The upper arm of our robot is a box: a gearbox at each end, a spine on top, a belly sheet below and two side walls. This is the right wall, 100 a year.

Datum is midway between the joints, which lie at x = ±210, z = 0. Seen from outside the arm, x runs to the left and z up.
- Gearboxes reach 42 mm above their joints and about 77 below. M5 threads: (±175.3, 29.0), (±165.4, -11.9), (±236.6, -36.1). 5 mm dowels, standing out 4.5 mm: (±182.5, 36.4), (±225.4, -66.2).
- Joint shafts: 25 mm.
- Spine: top at z = 36 in the middle, M4 threads at (±150, 35), (±92, 32), (±32, 32).
- Belly sheet: underside at z = -44 in the middle.
- Circuit board: M3 pillars at (±23, 21), (±23, -35).
- Cable bush, 12 mm: (181.6, 13.8).
- The next links' cheeks turn 6 mm outside the gearboxes' faces.

This wall takes half of a joint's peak moment, 135 N m. Leave two M5 accessory threads. Used outdoors.

Everything lies in one plane, so I laser-cut the wall from 6061 sheet, drill it in a jig and anodise it.

The cheeks leave 6 mm. A 5 mm plate keeps 1 mm of play, and all its screws are countersunk so that nothing stands out. The spine's four countersinks at z = 32 are 8.96 mm wide, so they would break by 0.5 mm through an edge level with the spine's top, at z = 36. There the wall stands 1 mm above the spine, at z = 37, which leaves 0.5 mm over the countersinks.

The outline follows the gearboxes at both ends and narrows to 81 mm at the waist. There 135 N m gives about 29 MPa, with the board's screw holes taken off, so the waist can stay slim.

Screws alone would let the gearboxes creep. Two dowels at each end, 111 mm apart, carry the moment: 1.2 kN each, or 54 MPa on 5 × 4.5 mm of the hole's wall. Their holes are 5.02 mm, and the gearbox is reamed through them, so the two stay a pair.

The shaft holes are 26 mm, which clears the 25 mm shafts. Two threaded holes at x = -146 serve accessories and are plugged until used.

The model, in build123d:

```python
"""Right arm plate."""

import math
from build123d import *

CUT = Mode.SUBTRACT
CLEAR = {2.5: 2.9, 3: 3.4, 4: 4.5, 5: 5.5, 6: 6.6, 8: 9}  # ISO 273 medium
SUNK_HEAD = {3: 6.72, 4: 8.96, 5: 11.2, 6: 13.44, 8: 17.92}  # ISO 10642
SLIDE = 0.02


def grid(us, vs):
    return [(u, v) for u in us for v in vs]


def both(v):
    return (-v, v)


def rect(u0, v0, u1, v1, r=0):
    return [(u0, v0, r), (u1, v0, r), (u1, v1, r), (u0, v1, r)]


def turned(points, angle, shift=(0, 0)):
    c, s = math.cos(math.radians(angle)), math.sin(math.radians(angle))
    return [(shift[0] + p[0] * c - p[1] * s, shift[1] + p[0] * s + p[1] * c, *p[2:]) for p in points]


def symmetric(points):
    return points + [(-p[0], *p[1:]) for p in reversed(points)]


def tan(angle):
    return math.tan(math.radians(angle))


SHEET_T = 2
DRIVER_HOLES = grid(both(28), both(23))
BIG = dict(module=3, teeth=24, worm=33, width=21, thread=15, shaft=12, key=4, keyway=7.8, bore=28, chip_hole=6, chip_hole_at=18.5)  # DIN 6885 key
WRIST = dict(module=1.5, teeth=32, worm=22, width=14, thread=9, shaft=6, flat=2.5, pilot=4.9, mouth=6, bore=15, screw=4, screw_at=21, collar=8.4)
GRIP = dict(WRIST, teeth=25, width=12, sector=9, hub=20)
BIG_A, WRIST_A, GRIP_A = [(g["module"] * g["teeth"] + g["worm"]) / 2 for g in (BIG, WRIST, GRIP)]
CASE_Y = 22
CASE_R = 42
CASE_END = 46
CASE_SLANT = 15
CASE_HEEL = (CASE_END, -BIG_A - CASE_Y)
CASE_TOP = [(x, CASE_R / math.cos(math.radians(CASE_SLANT)) - x * tan(CASE_SLANT)) for x in (CASE_END, -CASE_R)]
CASE_NOSE = [(*CASE_TOP[1], CASE_R), (-CASE_R, -66, 5), (-19, CASE_HEEL[1], 20)]
CASE_SCREWS, CASE_DOWELS, CASE_WIRE = [(41, 19), (40, -23), (-35, -28)], [(36, 28), (-32, -60)], (31, 6)  # each gearbox's dowel holes are reamed through its own side walls
BRAKE_RELEASE = 104
UPPER_L = 420
PLATE_T = 5
WAIST_TOP = 37  # 1 above the spine, so that its screws' countersinks stay inside the edge
WAIST_UNDER = -42
ELBOW_AT = (-UPPER_L / 2, 0)
ARM_HEEL = turned([CASE_HEEL], CASE_SLANT, ELBOW_AT)[0]
BELLY_KNEE = ARM_HEEL[0] + (WAIST_UNDER - ARM_HEEL[1]) / tan(CASE_SLANT)
ARM_TOP = [(-100, WAIST_TOP, 60), (-160, CASE_R, 60)]
ARM_PLATE = symmetric(ARM_TOP + turned(CASE_NOSE, CASE_SLANT, ELBOW_AT) + [(ARM_HEEL[0] - 35, ARM_HEEL[1] - 35 * tan(CASE_SLANT) - SHEET_T, 60), (BELLY_KNEE, WAIST_UNDER - SHEET_T, 60)])  # both ends are as deep as the worm sets need
ARM_SCREWS, SPINE_SCREWS = symmetric(turned(CASE_SCREWS, CASE_SLANT, ELBOW_AT)), symmetric([(-150, 35), (-92, 32), (-32, 32)])
BRAKE_PLUGS = symmetric(turned([(CASE_END + BRAKE_RELEASE, -BIG_A)], CASE_SLANT, ELBOW_AT))
ARM_COVER_SCREWS, ARM_PLUGS = [(-17, 6), (116, -7), (139, -13), *grid((-17, 23), [-29]), *grid((111, 135), [-36])], grid([-146], (-13, -36))
ARM_WINDOW = rect(-10, -23, 38, 5, 6)  # only in the left wall, for the circuit board's plugs and programming pads
ARM_WIRE, BUSH_D, ARM_BOARD_Z = turned([CASE_WIRE], CASE_SLANT, ELBOW_AT)[0], 12, -7
WAY = {sign + axis: Vector(*(k * (axis == a) for a in "xyz")) for sign, k in (("+", 1), ("-", -1)) for axis in "xyz"}
DOWN = (Align.CENTER, Align.CENTER, Align.MAX)


def point(face, level, p):
    return Vector({"x": (level, p[0], p[1]), "y": (p[0], level, p[1]), "z": (p[0], p[1], level)}[face[1]])


def on(face, level, points=((0, 0),)):
    """Places on a face, each with its z pointing out."""
    return [Plane(point(face, level, p), WAY["+y" if face[1] == "x" else "+x"], WAY[face]).location for p in points]


def path(face, level, corners, closed=True):
    """Lines from corner to corner, with a tangent arc at each corner that has a radius."""
    spots, turns = [point(face, level, c) for c in corners], []
    for k, (corner, p) in enumerate(zip(corners, spots)):
        if len(corner) < 3 or not corner[2]:
            turns.append([p])
            continue
        a, b, r = (spots[k - 1] - p).normalized(), (spots[(k + 1) % len(spots)] - p).normalized(), corner[2]
        half = math.acos(a.dot(b)) / 2
        turns.append([p + a * (r / math.tan(half)), p + (a + b).normalized() * (r / math.sin(half) - r), p + b * (r / math.tan(half))])
    edges = []
    for k, turn in enumerate(turns):
        if (k or closed) and (turn[0] - turns[k - 1][-1]).length > 1e-6:
            edges.append(Edge.make_line(turns[k - 1][-1], turn[0]))
        if len(turn) == 3:
            edges.append(Edge.make_three_point_arc(*turn))
    return Wire(edges)


def facing(face, wire):
    flat = Face(wire)
    return flat if flat.normal_at().dot(WAY[face]) > 0 else -flat


def sketch(face, level, corners):
    return facing(face, path(face, level, corners))


def holes(places, d, depth):
    with Locations(*places):
        Cylinder(d / 2, depth, align=DOWN, mode=CUT)


def countersunk(places, m, depth):
    holes(places, CLEAR[m], depth)
    with Locations(*places):
        Cone(m / 2, SUNK_HEAD[m] / 2, (SUNK_HEAD[m] - m) / 2, align=DOWN, mode=CUT)


ARM_DOWELS = symmetric(turned(CASE_DOWELS, CASE_SLANT, ELBOW_AT))
board = True

with BuildPart() as plate:
    extrude(sketch("+y", 0, ARM_PLATE), PLATE_T)
    holes(on("+y", PLATE_T, symmetric([ELBOW_AT])), 26, PLATE_T)
    holes(on("+y", PLATE_T, [(-ARM_WIRE[0], ARM_WIRE[1])]), BUSH_D + 0.1, PLATE_T)
    holes(on("+y", PLATE_T, ARM_DOWELS), 5 + SLIDE, PLATE_T)
    countersunk(on("+y", PLATE_T, ARM_SCREWS), 5, PLATE_T)
    countersunk(on("+y", PLATE_T, SPINE_SCREWS), 4, PLATE_T)
    holes(on("+y", PLATE_T, ARM_PLUGS), 5, PLATE_T)  # plugged threads for accessories
    if board:
        countersunk(on("+y", PLATE_T, turned(DRIVER_HOLES, 90, (0, ARM_BOARD_Z))), 3, PLATE_T)
    else:
        holes(on("+y", PLATE_T, BRAKE_PLUGS), 5, PLATE_T)  # only in the left wall: plugged ways to the release screws of the joints' brakes
        extrude(sketch("+y", 0, ARM_WINDOW), PLATE_T, mode=CUT)
        holes(on("+y", PLATE_T, ARM_COVER_SCREWS), 3, PLATE_T)

result = plate.part
```
